- Job: lets a finger on a quadcopter's deck press the power switch on the board below, and springs back.
- Datum: centre of the switch button's top; y points aft, z up.
- Switch: button 3.5 mm across, 1.6 N, travel 0.25 mm.
- Deck: 1.2 mm thick; its outer face is at z = 12.7 over the key and falls to 12.3 at y = 8.5.
- Opening in the deck: a circle of 4.8 mm radius about y = 1.5, running into a slot 6.8 mm wide that ends at y = 8.7.
- Seat under the deck: faces down at z = 10.3, 6.2 mm wide, from y = 12.7 to 16.1, with a peg of 1.5 mm diameter, 1.2 mm long, at y = 14.4.
- The key must lie flush with the deck and never hold the switch down at rest.
- Number: 100,000 a year.

The key has to be button and spring in one, so I mould it in ABS as a tab with a springy tail. The pad fills the opening with 0.3 mm all round, and its top follows the deck.

At the slot's end the tab steps down and runs under the deck as a strip 6.2 x 1.2 mm. Its end is cemented to the seat, with a hole over the peg to place it.

A pin reaches down to 0.35 mm above the button. That gap takes up tolerances, so the switch rests free. Pressing fully then moves the pin 0.6 mm. Taken as a plain strip 12.7 mm long, with a modulus of 2,300 MPa, the tail needs 3 x 2,300 x 0.89 x 0.6/12.7³ = 1.8 N for that, besides the switch's 1.6 N. The stress at the seat's edge is 1.8 x 12.7/1.49 = 15 MPa, which ABS stands for repeated presses.

The power sign is sunk 0.3 mm into the pad at its middle. Its floor is level and the pad slopes with the deck, so it is 0.45 mm deep at the front and 0.13 mm at the rear.

The model, in FreeCAD:

```python
"""Power key. The end of its springy tail is cemented under the deck, and its pin stands over the switch.

The origin is the quadcopter's: the centre of the switch button's top lies at (0, 10.5, 42.3). y points aft, z up.
"""

import math
import FreeCAD as App
import Part
from FreeCAD import Vector

WALL = 1.2
RIB_DRAFT = 0.6  # degrees, ribs, bosses and arms
PLAY = 0.15  # between mouldings that nest or are cemented
DECK_Y, DECK_POLES, DECK_CAMBER_R = (-72, 60), (47.3, 59.7, 55.4, 55.1, 51.2), 160  # the deck's spine is a Bezier curve from nose to tail
KEY_Y = 12
KEY_R = 4.5
KEY_NECK = 6.2
KEY_ROOT_Y = 19
KEY_PIN_Y = 10.5
KEY_LIFT = 0.35
KEY_Z = 53.6
KEY_SEAT_Y, KEY_SEAT_Z, KEY_PEG_D = (23.2, 26.6), 52.6, 1.5
BOARD_Z, BOARD_T = 37, 1.0
SWITCH_H = 4.3


def lean(height, degrees):
    return height * math.tan(math.radians(degrees))


def brick(x0, x1, y0, y1, z0, z1):
    return Part.makeBox(x1 - x0, y1 - y0, z1 - z0, Vector(x0, y0, z0))


def pin(x, y, z0, z1, d):
    return Part.makeCylinder(d / 2, z1 - z0, Vector(x, y, z0))


def boss(x, y, root, tip, d):
    """A boss, or the core pin of a counterbore: d across at its tip, drafted down to its root."""
    height = abs(tip - root)
    return Part.makeCone(d / 2 + lean(height, RIB_DRAFT), d / 2, height, Vector(x, y, root), Vector(0, 0, tip - root))


def deck_height(x, y):
    """The deck falls away from its crest toward nose, tail and sides."""
    t, n = (y - DECK_Y[0]) / (DECK_Y[1] - DECK_Y[0]), len(DECK_POLES) - 1
    return sum(z * math.comb(n, k) * t ** k * (1 - t) ** (n - k) for k, z in enumerate(DECK_POLES)) - x * x / (2 * DECK_CAMBER_R)


def under_deck(half=34):
    """What lies under the deck's cambered surface."""
    n = len(DECK_POLES) - 1
    step, sag = (DECK_Y[1] - DECK_Y[0]) / n, half * half / (2 * DECK_CAMBER_R)
    poles = [[Vector(x, DECK_Y[0] + k * step, z + rise) for k, z in enumerate(DECK_POLES)] for x, rise in ((-half, -sag), (0, sag), (half, -sag))]
    surface = Part.BSplineSurface()
    surface.buildFromPolesMultsKnots(poles, [3, 3], [n + 1, n + 1], [0.0, 1.0], [0.0, 1.0], False, False, 2, n)
    return surface.toShape().extrude(Vector(0, 0, -50))


def open_ring(r, half, z):
    """An arc about the key's centre, open aft between x = -half and x = half, with its two ends."""
    y = KEY_Y + math.sqrt(r * r - half * half)
    left, right = Vector(-half, y, z), Vector(half, y, z)
    return Part.Arc(left, Vector(0, KEY_Y - r, z), right).toShape(), left, right


def key_plan(z):
    half, end = KEY_NECK / 2, KEY_ROOT_Y - 0.1
    arc, left, right = open_ring(KEY_R, half, z)
    neck = Part.makePolygon([right, Vector(half, end, z), Vector(-half, end, z), left])
    return Part.Face(Part.Wire([arc] + neck.Edges))


half = KEY_NECK / 2
key = key_plan(KEY_Z).extrude(Vector(0, 0, 3))
key = key.common(under_deck())
key = key.multiFuse([
    brick(-half, half, KEY_ROOT_Y - 1.3, KEY_ROOT_Y - 0.1, KEY_SEAT_Z, KEY_Z),
    brick(-half, half, KEY_ROOT_Y - 1.3, KEY_SEAT_Y[1], KEY_SEAT_Z - WALL, KEY_SEAT_Z),
    boss(0, KEY_PIN_Y, KEY_Z, BOARD_Z + BOARD_T + SWITCH_H + KEY_LIFT, 2.2),
]).removeSplitter()
key = key.cut(pin(0, sum(KEY_SEAT_Y) / 2, KEY_SEAT_Z - WALL, KEY_SEAT_Z, KEY_PEG_D + PLAY))

# the power sign
sign_z = deck_height(0, KEY_Y) - 0.3
outer, outer_left, outer_right = open_ring(3.1, 1.5, sign_z)
inner, inner_left, inner_right = open_ring(2.5, 1.5, sign_z)
ring = Part.Face(Part.Wire([
    outer,
    Part.LineSegment(outer_right, inner_right).toShape(),
    inner,
    Part.LineSegment(inner_left, outer_left).toShape(),
])).extrude(Vector(0, 0, 2))
bar = brick(-0.3, 0.3, KEY_Y, KEY_Y + 3.4, sign_z, sign_z + 2)
key = key.cut(ring).cut(bar)

result = key.removeSplitter()
Part.show(result)
```
